- Insulating plug half of an outdoor 1000 V DC cable connector. Datum: the face that meets the other half.
- Fixed: barrel 8.0 by 22.5 ahead; its first 4.5 is a 9.2 step carrying a 7.6 × 1.2 O-ring in a 9.7 mouth; two latch arms.
- Receiving bore: flats from 11.5 ahead, 7.4 closing to 7.2 across at 23. Arm passages run from 6.0 to 8.1 off the axis, 5.9 high; ledges 6.0 ahead lean 15°.
- Live socket: 5.4 across, front 17.7 ahead; collar 6.2 by 2, back 5.0 behind, with 0.3 forward play. A 4.0 pin enters it; a 12 mm test finger must not.
- Barbed spring ring, 8.3 free, 11.05 to 14.95 behind; its tabs reach 6 forward.
- Nut M16 × 1.5 stops 12 behind. At 21.6 sit a seal plug, 11.8 by 2.8, and a clamp ring with six 1.1 × 2.7 notches on a 13 circle.
- 80 N pull, −40 to +90 °C, V-0; 2,000,000 yearly.

The arms decide this part: they must flex, then carry 40 N each. I mould them in one with the body in PC V-0, lying on the parting plane. Each is 0.9 mm thick at an R0.5 root and 5.6 mm wide, with its hook 6.3 mm ahead of the face. Clearing the passage bends it 0.6 mm, a little over 2% strain. The hook's back leans 15° to match the ledge, so a pull cannot cam it out.

The barrel has flats 7.1 mm across at the tip, which let it into the keyed bore only when the arms line up. Beside the socket that leaves a wall of 0.8 mm.

A throat 4.2 mm wide and 4.5 mm long passes the pin but stops a finger about 4 mm from the metal. The O-ring groove is 7.9 mm across, for 4% stretch and about 22% squeeze. From the throat the bore widens rearward in steps, so one long core forms the seats of socket, spring ring and seal.

The part in CadQuery (millimetres):

```python
"""Nose housing. X runs rearward along the axis from 0 at the nut's shoulder; the brief's datum face is at X = -12."""

from math import radians, tan
import cadquery as cq

DRAFT, ROOT_R = 0.5, 0.3
SLOPE = tan(radians(DRAFT))
BODY_R, FLAT_Z, SPINE_R, SPINE_BLEND, WAIST_R = 9.4, 4.7, 5.9, 1.5, 7.0
NOSE_BODY_L = 12
SPINE_X, WAIST_X, RIM_X, RIM_EDGE = -11.4, (-9.2, -6), -1.1, 0.6
POCKET_Y, POCKET_R, WEB = 7.7, 0.4, 1.6  # web between upper and lower pockets
SHORT_POCKET = [(-9.7, 5.8), (-5.2, 5.8), (-3.2, 6.9), (-3.2, POCKET_Y), (-9.7, POCKET_Y)]
THREAD_D, PITCH, THREAD_L, OPEN_TURNS = 16, 1.5, 9.6, 2  # M16 x 1.5
CREST_R, FLANK_R, CORE_R = 7.9, 7.4, 7.0  # the pitch diameter lies 0.23 under the nut's
SEAT_R, SEAT_L, CHAMBER_R, RING_SEAT_R, RING_SEAT_L, RING_STOP_R = 6.0, 2.4, 4.6, 4.1, 7, 3.85
DOGS, DOG_AT, DOG_T, DOG_W = 6, 6.5, 0.9, 2.4  # they centre the claw ring and keep it from turning
CONTACT_X = -7  # the back of each contact's collar, which the retaining tabs catch
END_PLAY = 0.3  # a contact goes this much further in, so that the tabs can drop behind it
NOSE_R, NOSE_L, STEP_R, STEP_L = 4.0, 22.5, 4.6, 4.5
LIP_L, LIP_R = 4.5, 2.1  # the insulating throat ahead of the live socket
KEY_Y = 3.55
GROOVE_R = 3.95
GROOVE_W = 1.7
GROOVE_AT = 2.4
PASSAGE_Y = 8.1
ARM_Y, ARM_T, ARM_ROOT_R, THROAT_R = 6.5, 0.9, 0.5, 0.2
HEEL_FROM, HEEL_Y = 3.5, 6.92  # an arm thickens toward its hook; this heel meets the sleeve at release
ARM_H, ARM_L, TIP_Y = 5.6, 9.9, (7.45, 7.9)
HOOK_AT = 6.3
HOOK_Y = 8.7
HOOK_LAND = 0.6
HOOK_RAKE = 15  # hook and ledge are undercut, so that a pull runs through the arm's root
CLAW_BASE = 1.2
COLLAR_R = 3.1
COLLAR_L = 2
SOCKET_R = 2.7
TAB_L = 6
RING_BAND = 2.5
RING_X = CONTACT_X + TAB_L + 0.05


def turned(*points):
    """A solid of revolution about X through (x, radius) points, closed to the axis."""
    outline = [(points[0][0], 0), *points, (points[-1][0], 0)]
    return cq.Workplane("XY").polyline(outline).close().revolve(360, (0, 0, 0), (1, 0, 0))


def drafted(x0, x1, r, grows=1):
    """The two ends of a drafted wall of least radius r, which grows with x or against it."""
    wide = r + (x1 - x0) * SLOPE
    return [(x0, r), (x1, wide)] if grows > 0 else [(x0, wide), (x1, r)]


def flats(x0, x1, y):
    """The room between the two key flats, which lie y off the axis at x0 and open toward x1."""
    wide = y + abs(x1 - x0) * SLOPE
    return (
        cq.Workplane("XY")
        .polyline([(x0, y), (x0, -y), (x1, -wide), (x1, wide)])
        .close()
        .extrude(BODY_R, both=True)
    )


def threaded_spigot():
    """The turns that stand clear of the nut are modelled; the same thread runs on under the nut, drawn plain."""
    root, top = (PITCH / 4 + (r - FLANK_R) * tan(radians(30)) for r in (CORE_R, CREST_R))
    major, plain = THREAD_D / 2, OPEN_TURNS * PITCH
    groove = (
        cq.Workplane("XZ")
        .polyline([(CORE_R, -root), (CREST_R + 0.02, -top), (major + 0.1, -top),
                   (major + 0.1, top), (CREST_R + 0.02, top), (CORE_R, root)])
        .close()
        .sweep(cq.Workplane(obj=cq.Wire.makeHelix(PITCH, PITCH, major)), isFrenet=True)
        .rotate((0, 0, 0), (0, 0, 1), 40)
        .rotate((0, 0, 0), (0, 1, 0), 90)
    )
    turns = [groove.translate((i * PITCH, 0, 0)).val() for i in range(-1, OPEN_TURNS)]
    dogs = (
        cq.Workplane("YZ", origin=(THREAD_L, 0, 0))
        .polarArray(DOG_AT, 90, 360, DOGS)
        .rect(DOG_T, DOG_W)
        .extrude(CLAW_BASE, taper=DRAFT)
    )
    return (
        turned((0, CREST_R), (plain, CREST_R), (plain + 0.1, major), (THREAD_L - 1, major), (THREAD_L, CORE_R + 0.1))
        .cut(cq.Workplane("XY").newObject(turns))
        .union(dogs)
    )


def housing_body(length, pockets):
    """A flattened round bar with a spine, a waist between two cones, pockets and the gland thread."""
    section = cq.Workplane("YZ", origin=(-length, 0, 0))
    body = (
        cq.Workplane(cq.Plane((-length, 0, 0), (0, 0, 1), (1, 0, 0)))
        .circle(BODY_R)
        .extrude(length + RIM_X)
        .intersect(section.rect(2 * BODY_R + 1, 2 * FLAT_Z).extrude(length + RIM_X))
        .union(section.circle(SPINE_R).extrude(length + RIM_X))
        .edges("|X")
        .filter(lambda e: abs(e.Center().y) < SPINE_R - 1)
        .fillet(SPINE_BLEND)
    )
    waist = (
        cq.Sketch()
        .polygon([(SPINE_X, 0), (SPINE_X, SPINE_R - 0.1), (WAIST_X[0], WAIST_R), (WAIST_X[1], WAIST_R), (RIM_X, BODY_R),
                  (-0.05, BODY_R), (0, THREAD_D / 2 + 0.2), (0, 0), (SPINE_X, 0)])
        .vertices(cq.selectors.NearestToPointSelector((0, BODY_R, 0)))
        .fillet(RIM_EDGE)
        .reset()
    )
    body = body.union(cq.Workplane("XY").placeSketch(waist).revolve(360, (0, 0, 0), (1, 0, 0)))
    for outline in pockets:
        floor = cq.Sketch().polygon([*outline, outline[0]]).vertices().fillet(POCKET_R).reset()
        pocket = (
            cq.Workplane("XY", origin=(0, 0, WEB / 2))
            .placeSketch(floor)
            .extrude(FLAT_Z, taper=-DRAFT)
        )
        for upper in (pocket, pocket.mirror("XZ")):
            body = body.cut(upper).cut(upper.mirror("XY"))
    return body.union(threaded_spigot())


def rear_bore(guide_r):
    """The stop and guide of the collar, room for the retaining tabs, the ring's seat, its lead-in and the seal's seat."""
    stop, floor = CONTACT_X - COLLAR_L - END_PLAY, THREAD_L - SEAT_L
    return [(stop, guide_r), *drafted(stop, CONTACT_X - 1, COLLAR_R + 0.1), *drafted(CONTACT_X - END_PLAY, RING_X, RING_STOP_R),
            (RING_X, RING_SEAT_R), *drafted(RING_X + RING_BAND, RING_X + RING_SEAT_L, RING_SEAT_R),
            (floor, CHAMBER_R), *drafted(floor, THREAD_L, SEAT_R)]


def raked(y):
    """How far the faces of hook and ledge lean toward the seam at y."""
    return (y - PASSAGE_Y) * tan(radians(HOOK_RAKE))


def latch_arms():
    root, hook, tip = 0.05 - NOSE_BODY_L, -NOSE_BODY_L - HOOK_AT, -NOSE_BODY_L - ARM_L
    throat = (hook, PASSAGE_Y - 0.05)
    low, high = ARM_Y - 1.5 * ARM_ROOT_R, ARM_Y + ARM_T + 1.5 * ARM_ROOT_R
    outline = [(root, ARM_Y + ARM_T), throat, (hook + raked(HOOK_Y), HOOK_Y), (hook - HOOK_LAND, HOOK_Y),
               (tip, TIP_Y[1]), (tip, TIP_Y[0]), (hook, HEEL_Y), (root - HEEL_FROM, HEEL_Y), (root, ARM_Y),
               (root, low), (root + 1, low), (root + 1, high), (root, high)]
    plan = (
        cq.Sketch()
        .polygon([*outline, outline[0]])
        .vertices(cq.selectors.BoxSelector((root - 0.1, ARM_Y - 0.1, -1), (root + 0.1, ARM_Y + ARM_T + 0.1, 1)))
        .fillet(ARM_ROOT_R)
        .reset()
        .vertices(cq.selectors.NearestToPointSelector((*throat, 0)))
        .fillet(THROAT_R)
        .reset()
    )
    return (
        cq.Workplane("XY")
        .placeSketch(plan)
        .extrude(ARM_H / 2, taper=DRAFT)
        .mirror("XY", union=True)
        .mirror("XZ", union=True)
    )


face = -NOSE_BODY_L
tip, step, groove = face - NOSE_L, face - STEP_L, face - GROOVE_AT - GROOVE_W / 2
bore = drafted(tip + LIP_L, CONTACT_X - COLLAR_L - END_PLAY, SOCKET_R + 0.07)

# draft on the front face
front = (
    cq.Workplane("XZ")
    .polyline([(face, 0), (face + BODY_R * SLOPE, BODY_R), (face - 1, BODY_R),
               (face - 1, -BODY_R), (face + BODY_R * SLOPE, -BODY_R)])
    .close()
    .extrude(BODY_R + 1, both=True)
)
nose = turned((tip, NOSE_R - 0.15), (tip + 0.15, NOSE_R), (step, NOSE_R)).intersect(flats(tip, face, KEY_Y))
seat = (
    cq.Sketch()
    .polygon([(step - 0.2, 0), (step - 0.15, NOSE_R + 0.2), (step + 0.2, STEP_R), (groove - 0.05, STEP_R), (groove, GROOVE_R),
              (groove + GROOVE_W, GROOVE_R), (groove + GROOVE_W + 0.05, STEP_R), (face + 0.5, STEP_R), (face + 0.5, 0),
              (step - 0.2, 0)])
    .vertices(cq.selectors.BoxSelector((groove - 0.1, GROOVE_R - 0.1, -1), (groove + GROOVE_W + 0.1, GROOVE_R + 0.1, 1)))
    .fillet(ROOT_R)
    .reset()
)
housing = (
    housing_body(NOSE_BODY_L, [SHORT_POCKET])
    .cut(front)
    .union(nose)
    .union(cq.Workplane("XY").placeSketch(seat).revolve(360, (0, 0, 0), (1, 0, 0)))
    .union(latch_arms())
    .cut(turned((tip, LIP_R + 0.3), *drafted(tip + 0.3, tip + LIP_L, LIP_R, -1), bore[0], *rear_bore(bore[1][1])))
)

result = housing
```
